Thirteen leads and air tubes leave a robot's turret through a thin steel sleeve and twist by 170° each way as it turns. The sleeve's free end would cut them. Design the guard for that end.

- Sleeve: 20.2 mm outside, 19 mm bore. A barb 20.8 mm across has its catching edge 2 mm from the end.
- The sleeve hangs through a hollow shaft that spins at up to 6,100 rpm and ends 6 mm above the sleeve's end. Don't touch it.
- Keep the full 19 mm bore open.
- It goes on by hand from below, once the sleeve is in place, and mustn't drop off under the harness's rubbing.
- Dry, clean air; 300 a year.

The guard needs a slippery surface and enough give to pass the barb. Acetal has both, and at 300 a year it is turned from rod without a mould.

Its socket has a groove for the barb, and behind that a 20.2 mm land that catches it. Passing the barb stretches the land by 0.3 mm on a 10.1 mm radius, 3%, which acetal recovers from. A flared entry starts it by hand.

The socket reaches 4 mm up the sleeve, so 2 mm remain to the spinning shaft. Below the sleeve's end the 19 mm bore continues for 4 mm and opens with a 3 mm radius. The leads bend over that radius, not over the sleeve's 0.6 mm edge. The rim grows from 23.6 to 27 mm to leave material round the flare.

The part in CadQuery (millimetres):

```python
"""J1 sleeve mouth, drawn upside down: z = 0 is the sleeve's end, and +z points down, away from the sleeve."""

import cadquery as cq

SLEEVE_TUBE = (20.2, 19)

SLEEVE_BARB, BARB_L, MOUTH_L, MOUTH_R = 0.3, 2, 4, 3  # the barb passes through the shaft; the mouth reaches so far to each side of the tube's end


def mouth(tube):
    """A mouth that snaps over a sleeve's barb, with the tube's end at z = 0: its outside, its trumpet, and its socket with the groove."""
    r, bore = tube[0] / 2, tube[1] / 2
    rim, groove, catch = bore + MOUTH_R + 1, r + SLEEVE_BARB + 0.05, -BARB_L - 0.15
    return (
        cq.Workplane("XZ")
        # outside
        .moveTo(r + 1.7, -MOUTH_L)
        .lineTo(r + 1.7, 0)
        .lineTo(rim, MOUTH_L / 2)
        .lineTo(rim, MOUTH_L)
        # trumpet
        .lineTo(bore + MOUTH_R, MOUTH_L)
        .tangentArcPoint((bore, MOUTH_L - MOUTH_R), relative=False)
        .lineTo(bore, 0)
        # socket
        .lineTo(groove, 0)
        .lineTo(groove, catch)
        .lineTo(r, catch)
        .lineTo(r, 1 - MOUTH_L)
        .lineTo(r + 0.4, -MOUTH_L)
        .close()
        .revolve(360, (0, 0, 0), (0, 1, 0))
    )


result = mouth(SLEEVE_TUBE)
```
